A sheet cover of about 10 kg guards the chain drive at the end of an ice resurfacer's shaving unit, and three of these parts hold it parallel to a 10 mm stainless end plate, with 62 mm between the plate's outer face and the cover's inner face. The cover is 3 mm thick, is fixed by an M8 x 20 screw at each part and has to come off for chain service. Wash water, snow and knocks of 3 g reach the place, and 120 are needed a year.

Each part is a spacer with a thread in one end, so a length of round bar is enough: 20 mm stainless 304, sawn to 62 mm, then drilled and tapped. It welds to the stainless end plate and needs no coating in wash water.

The M8 thread is 20 mm deep. The screw passes 3 mm of cover and engages 17, over two diameters, which is ample. Screw and post are both stainless, though, and such threads can seize, so the screw needs anti-seize paste each time it goes in if it is to be undone often. The hole stops well short of the root, where the bar stays solid.

At 3 g the cover weighs about 300 N, or 100 N on each post. At 62 mm that is 6 N m, and the 20 mm bar sees 8 MPa. A thinner bar would carry this as well, but 20 mm leaves 6 mm of wall around the thread and a broad face under the cover.

The model, in CadQuery:

```python
"""Cover post."""

import cadquery as cq

HOUSING_HALF = 1160
END_PLATE_T = 10
COVER_Y = -1232

result = (
    cq.Workplane("XY")
    .circle(20 / 2)
    .extrude(-COVER_Y - HOUSING_HALF - END_PLATE_T)
    .faces(">Z")
    .workplane()
    .hole(8, 20)
)
```
